This section of an underwater vehicle's flooded skin surrounds the front fins. From its aft seam, the outside is 180 × 148 mm for 225 mm, then falls to 174 × 119 mm at the front seam, at 330 mm. Both neighbours overlap it with lips 1.9 mm thick, the aft one's 16 mm long and the front one's 15.2 mm; the front one brings three M4 screws, 8 mm past the seam: one at the keel and one on each flank, 11 mm below the axis. Two M6 screws hold the shell to an inner frame at 219 mm, 37 mm either side of the middle; their heads lean 15° outward. The fin shafts cross at 267 mm, 4 mm below the axis. Each fin has a 17 mm stock and two lugs, 4 mm wide, that reach 16 mm from the shaft; the shell must stop them at ±28° against 1.9 N m. The fins' clamp screws are reached from below, 70 mm out. A 10 mm status light sits on the ridge at 141 mm. Ten a year.

Water stands on both sides, so the wall mainly has to take handling and the fins' stops. At ten a year a mould can't pay; the shell is sintered in PA12, 4 mm thick, and printed standing so that its ends come out true.

At each end a spigot 16 mm long and 1.8 mm thick lies 2.2 mm under the skin, which leaves 0.3 mm of play under the lips. It is too thin for threads, so three bosses hold inserts for the front screws. The aft spigot needs none, as the M6 screws hold the shell.

Each fin's opening is a round hole of 18.6 mm with two fan-shaped slots, whose flanks meet the lugs at 28°. The torque makes 1.9 N m / (2 × 12.7 mm) = 75 N a lug, on about 27 mm² of wall: 3 MPa.

Six 8 mm holes flood the belly, and three of 3 mm vent the ridge. Two more of 8 mm pass the key for the clamp screws.

The part in CadQuery (millimetres):

```python
"""Fore shell.

x runs forward, with the aft seam at 590 and the front seam at 920; y runs to port, and z up from the hull's axis.
"""

import cadquery as cq
import math

HULL = [  # x, half width, ridge line, keel, height of the widest line, rise of the ridge, fullness of the back
    (66, 73, 24, -30, -4, 1, 3.4),
    (72, 79, 29, -35, -4, 1, 3.3),
    (88, 84, 34, -41, -4, 2, 3.0),
    (150, 87, 50, -55, -2, 8, 2.6),
    (212, 89, 64, -67, 0, 12, 2.7),
    (257, 90, 70, -71, 1, 14, 2.9),
    (300, 90, 73, -73, 2, 15, 3.1),
    (342, 90, 74, -74, 3, 16, 3.2),
    (815, 90, 74, -74, 3, 16, 3.2),
    (860, 88, 68, -69, 2, 17, 3.1),
    (920, 87, 57, -62, 0, 18, 3.0),
    (980, 85, 43, -52, -3, 16, 2.8),
    (1037, 81, 27, -38, -4, 10, 2.5),
    (1060, 76, 19, -29, -4, 6, 2.3),
    (1072, 71, 11, -20, -4, 3, 2.3),
    (1077, 65, 3, -11, -4, 1, 2.3),
]
AXIS_Z = 74
FORE_SEAM = 590
NOSE_SEAM = 920
WALL = 4
SPIGOT = 2.2
LAP = 16
BOSS_D = 9.5
BOSS_DEPTH = 7.4
NOSE_ANGLES = (-10, -90, -170)
FLOOD_D, FLOOD_Y = 8, 22  # flood holes in the belly
FLOOD_X = {"tail": (92, 172), "aft": (240, 285), "mid": (420, 550), "fore": (660, 780, 895), "nose": (1000,)}
VENT_D = 3  # air leaves through the ridge as the shells flood
VENT_X = {"tail": (120, 176), "aft": (290,), "mid": (400, 535), "fore": (660, 790, 826), "nose": (994,)}
RING_D = 18
RING_X = (305, 809)
RING_Y = 37
RING_Z = 66
RING_TILT = 15
RING_GRIP = 5.4  # shell between an M6 screw's washer and the inner frame
LIGHT_X, LIGHT_D, LIGHT_Z = 731, 10, 73.3
PIVOTS = [(257, 21), (857, -4)]  # x and z of the rear and the front shafts
FIN_ROOT_Y = 91.5
FIN_RANGE = 28
LUG_R = 16
LUG_W = 4
STOCK_D = 17
FIN_SCREW_Y = 70
STOCK_FLAT = 7.8
SADDLE_T = 12
CLEAR = {2.5: 2.9, 3: 3.4, 4: 4.5, 5: 5.5, 6: 6.6}
SIDES = (1, -1)


def polar(radius, angle):
    return radius * math.cos(math.radians(angle)), radius * math.sin(math.radians(angle))


def hull_row(x):
    """The hull's sizes at x, on curves that pass through the rows and never overshoot them."""
    rates = [[(v - u) / (b[0] - a[0]) for u, v in zip(a, b)] for a, b in zip(HULL, HULL[1:])]
    slopes = [rates[0], *([2 * p * q / (p + q) if p * q > 0 else 0 for p, q in zip(a, b)] for a, b in zip(rates, rates[1:])), rates[-1]]
    k = min(max(sum(row[0] <= x for row in HULL) - 1, 0), len(HULL) - 2)
    h = HULL[k + 1][0] - HULL[k][0]
    t = (x - HULL[k][0]) / h
    return [(1 + 2 * t) * (1 - t) ** 2 * a + t * (1 - t) ** 2 * h * p + t * t * (3 - 2 * t) * b + t * t * (t - 1) * h * q
            for a, b, p, q in zip(HULL[k], HULL[k + 1], slopes[k], slopes[k + 1])][1:]


def skin_point(x, angle, inset=0):
    """A point of the skin, or of a surface inside it: an elliptic belly under a full back with a ridge. 0 is port, 90 the ridge."""
    half, top, keel, mid, rise, n = hull_row(x)
    side_in, top_in, keel_in = (inset * math.hypot(1, b - a) for a, b in zip(hull_row(x - 0.5)[:3], hull_row(x + 0.5)[:3]))
    half, high, deep = half - side_in, top - top_in - mid, mid - keel - keel_in
    across, up = polar(1, angle)
    if up < 1e-9:
        return cq.Vector(x, half * across, mid + deep * up)
    inner, outer = 0.5, 1.5
    for _ in range(32):
        k = (inner + outer) / 2
        y = k * abs(across)
        inner, outer = (k, outer) if y < 1 and k * up * high < (high - rise) * (1 - y ** n) ** (1 / n) + rise * (1 - y) else (inner, k)
    return cq.Vector(x, half * inner * across, mid + high * inner * up)


def on_skin(x, angle):
    """A place on the skin, with z pointing out."""
    forward = skin_point(x + 1, angle) - skin_point(x - 1, angle)
    normal = (skin_point(x, angle + 1) - skin_point(x, angle - 1)).cross(forward)
    return cq.Workplane(cq.Plane(skin_point(x, angle), forward, normal))


def skin(x0, x1, inset=0):
    """The hull as a solid from x0 to x1, lofted through sections that stand closer where the ridge line is steep."""
    fine = [x0 + (x1 - x0) * k / 200 for k in range(201)]
    run = [0]
    for a, b in zip(fine, fine[1:]):
        run.append(run[-1] + math.hypot(b - a, 2 * (hull_row(b)[1] - hull_row(a)[1])))
    count = max(round(run[-1] / 12), 3)
    stations = [fine[sum(r <= run[-1] * k / count for r in run) - 1] for k in range(1, count)]
    sections = []
    for x in [x0, *stations, x1]:
        sides = [[skin_point(x, a, inset) for a in range(start, start + 181, 10)] for start in (-90, 90)]
        sections.append(cq.Wire.assembleEdges(
            [cq.Edge.makeSpline(points, parameters=[float(i) for i in range(len(points))]) for points in sides]
        ))
    return cq.Workplane(obj=cq.Solid.makeLoft(sections))


def cut_flood_holes(shell, name):
    shell = shell.cut(
        cq.Workplane("XY", origin=(0, 0, -15))
        .pushPoints([(x, side * FLOOD_Y) for x in FLOOD_X[name] for side in SIDES])
        .circle(FLOOD_D / 2)
        .extrude(-AXIS_Z)
    )
    for x in VENT_X[name]:
        vent = cq.Workplane("XY", origin=skin_point(x, 90).toTuple())
        shell = shell.cut(vent.circle(VENT_D / 2).extrude(2 * WALL, both=True))
    return shell


def add_lap_bosses(shell, spots):
    for spot in spots:
        shell = shell.union(spot.workplane(offset=-BOSS_DEPTH).circle(BOSS_D / 2).extrude(BOSS_DEPTH - WALL + 0.8))
        shell = shell.cut(spot.circle(2.5).extrude(BOSS_DEPTH + 0.5, both=True))
    return shell


def stop_slot():
    """Room for a fin's stock, and for its two lugs to swing in until their flanks meet the shell."""
    apex, (run, rise) = LUG_W / 2 / math.cos(math.radians(FIN_RANGE)), polar(2 * LUG_R, FIN_RANGE)
    slot = cq.Sketch().circle(LUG_R + 1)
    for side in SIDES:
        tip = (0, side * apex)
        slot = slot.polygon([tip, (side * run, side * (apex + rise)), (-side * run, side * (apex + rise)), tip], mode="s")
    return slot.circle(STOCK_D / 2 + 0.8).clean()


def add_fin_station(shell, k):
    """Seats for the M6 screws, pads on the inner frame, and ways for the fins' stocks and their screws."""
    for side in SIDES:
        place = cq.Location(cq.Vector(RING_X[k], side * RING_Y, RING_Z), cq.Vector(1, 0, 0), -side * RING_TILT)
        seat = cq.Workplane(cq.Plane(place))
        shell = (
            shell.union(seat.circle(RING_D / 2 + 0.5).extrude(-2.5))
            .union(seat.workplane(offset=-RING_GRIP).rect(SADDLE_T + 1, 14).extrude(3.5))
            .cut(seat.circle(RING_D / 2 + 0.4).extrude(WALL))
            .cut(seat.circle(CLEAR[6] / 2).extrude(2 * WALL, both=True))
        )
    x, z = PIVOTS[k]
    shell = shell.cut(
        cq.Workplane("XZ", origin=(x, 0, z)).placeSketch(stop_slot()).extrude(FIN_ROOT_Y + 1, both=True)
    )
    return shell.cut(
        cq.Workplane("XY", origin=(x, 0, z - STOCK_FLAT))
        .pushPoints([(0, side * FIN_SCREW_Y) for side in SIDES])
        .circle(FLOOD_D / 2)
        .extrude(-AXIS_Z)
    )


shell = (
    skin(FORE_SEAM, NOSE_SEAM)
    .union(skin(FORE_SEAM - LAP, NOSE_SEAM + LAP, SPIGOT))
    .cut(skin(FORE_SEAM - LAP - 1, NOSE_SEAM + LAP + 1, WALL))
)
shell = add_lap_bosses(shell, [on_skin(NOSE_SEAM + LAP / 2, angle) for angle in NOSE_ANGLES])
shell = add_fin_station(shell, 1)

light = cq.Workplane("XY", origin=(LIGHT_X, 0, LIGHT_Z))
shell = shell.cut(light.circle(LIGHT_D / 2 + 0.2).extrude(WALL))
shell = shell.cut(light.circle(LIGHT_D / 2 - 0.8).extrude(-2 * WALL))

result = cut_flood_holes(shell, "fore")
```
